In a water-driven pool cleaner, one gear passes the turbine's torque to two shafts that leave it left and right. The datum is the right-hand face of the mating gear's teeth.

- Mating gear: 24 teeth, module 1.25, 13 mm wide to the left of the datum, axis 31.25 mm away.
- Both shafts end in ten flutes of module 1, 12.6 mm over the tips and 1.77 mm thick on the 10 mm pitch circle.
- The right shaft runs in its own bearings, ends 1 mm to the right of the datum, and carries this gear. Its flutes are 19 mm long.
- The left shaft begins 2.5 mm to the left. Its flutes are 13 mm long, and while turning it swings up to 1.7° to one side.
- Room along the axis: 18.7 mm to the right, 13.6 mm to the left.
- Peak torque 0.43 N·m at about 194 rpm, flooded with dirty pool water, no grease.
- 40,000 a year.

The centre distance and the mate settle 26 teeth. Acetal runs wet without grease, and moulding forms the teeth and both sockets in one piece.

The two shafts ask for different grips. The right one carries the gear, so its socket runs through a hub 18 mm long and 17 mm across, which keeps the gear nearly square: the socket leaves about 0.10 mm on each flank at the shaft's end and 0.29 mm at its mouth, so over 17 mm of engagement the gear can tip by at most (0.10 + 0.29) / 17 = 0.023, or 1.3°. The left one only rocks in a socket 11 mm deep. That socket leaves about 0.19 mm on each flank at its floor and more at its mouth. A swing of 1.7° moves the flutes by 5.2 mm × sin 1.7° = 0.15 mm at either end of the engagement, so they don't bind.

A 2.5 mm wall between the sockets stops both shafts. A ring-shaped groove behind the teeth leaves a rim of about 2.2 mm, close to the other walls, so that the gear shrinks evenly and stays round.

The part in build123d (millimetres):

```python
"""Drive gear. The right shaft's flutes fit the long hub; the left shaft's end rocks in the short socket."""

import math
from build123d import *

DRAFT = 0.6
SLOPE = math.tan(math.radians(DRAFT))
WALL = 2.4
RING_MODULE = 1
PINION_T = 10
MODULE = 1.25
IDLER_T = 24
DRIVE_T = 26
GEAR_W = 13
DRIVE_HUB_L = 18


def polar(radius, angle):
    return radius * math.cos(math.radians(angle)), radius * math.sin(math.radians(angle))


def upward(face):
    return face if face.normal_at().Z > 0 else face.mirror(Plane.XY)


def outline(*points, r=0):
    """A flat face through these corners, rounded to r."""
    face = Face(Wire.make_polygon(points))
    face = face if face.normal_at().Z > 0 else Face(Wire.make_polygon(points[::-1]))
    return face.fillet_2d(r, face.vertices()) if r else face


def stood(solid, start, end, axis):
    """Stands a solid that rises from the XY plane on an axis, from start toward end. Its sketch lies in x, y for "z"; y, z for "x"; x, z for "y"."""
    plane, way = {"x": (Plane.YZ, 1), "y": (Plane.XZ, -1), "z": (Plane.XY, 1)}[axis]
    return plane.offset(way * start) * (solid if way * (end - start) > 0 else solid.mirror(Plane.XY))


def drafted(face, start, end, axis="z"):
    """An extrusion that has the sketch's size at start and narrows toward end: a boss from its root, a pocket from its mouth."""
    return stood(Solid.extrude_taper(face, (0, 0, abs(end - start)), DRAFT), start, end, axis)


def post(u, v, d, start, end, axis="z"):
    length = abs(end - start)
    return stood(Solid.make_cone(d / 2, d / 2 - length * SLOPE, length, Plane((u, v, 0))), start, end, axis)


def spun(*points):
    """A solid of revolution about z through these (radius, z) corners."""
    return Solid.revolve(Plane.XZ * outline(*points), 360, Axis.Z)


def teeth(count, module, tip, root, thicker, inset=0.0):
    """The outline of an involute gear of 20 degrees, a tooth on +x. tip and root in modules; inset shrinks it all round."""
    pitch = count * module / 2
    base = pitch * math.cos(math.radians(20))
    top, foot = pitch + tip * module - inset, pitch - root * module - inset

    def involute(radius):
        angle = math.acos(min(base / radius, 1))
        return math.tan(angle) - angle

    def half(radius):
        return math.degrees((math.pi * module / 2 + thicker) / 2 / pitch + involute(pitch) - involute(radius) - inset / base)

    low, edges = max(base, foot), []
    for k in range(count):
        middle = 360 * k / count
        rise, fall = ([polar(radius, middle + way * half(radius)) for radius in (foot, low, (low + top) / 2, top)] for way in (-1, 1))
        for flank in (rise, fall):
            if low > foot:
                edges.append(Edge.make_line(flank[0], flank[1]))
            edges.append(Edge.make_line(flank[1], flank[3]) if count > 100 else Edge.make_three_point_arc(*flank[1:]))
        edges += [Edge.make_line(rise[3], fall[3]), Edge.make_line(fall[0], polar(foot, middle + 360 / count - half(foot)))]
    return upward(Face(Wire(edges)))


def toothed(form, start, end, true_at=None):
    """A gear, or the room for one, that narrows from start to end and has its true size at true_at."""
    first = -abs((start if true_at is None else true_at) - start) * SLOPE
    return drafted(teeth(*form, first), start, end)


PINION_SOCKET = (PINION_T, RING_MODULE, 1.55, 0.3, 0.58)
IDLER, DRIVE_GEAR = ((count, MODULE, 0.85, 1.25, -0.12) for count in (IDLER_T, DRIVE_T))

with BuildPart() as gear:
    add(toothed(DRIVE_GEAR, 0, GEAR_W, true_at=3))
    add(spun((8.5, GEAR_W), (8.65, WALL), (12.3, WALL), (12.45, GEAR_W)), mode=Mode.SUBTRACT)
    add(post(0, 0, 17, 0, -DRIVE_HUB_L))
    add(toothed(PINION_SOCKET, -DRIVE_HUB_L, -0.5, true_at=-DRIVE_HUB_L / 2), mode=Mode.SUBTRACT)
    add(toothed(PINION_SOCKET, GEAR_W, 2, true_at=2), mode=Mode.SUBTRACT)

result = gear.part
```
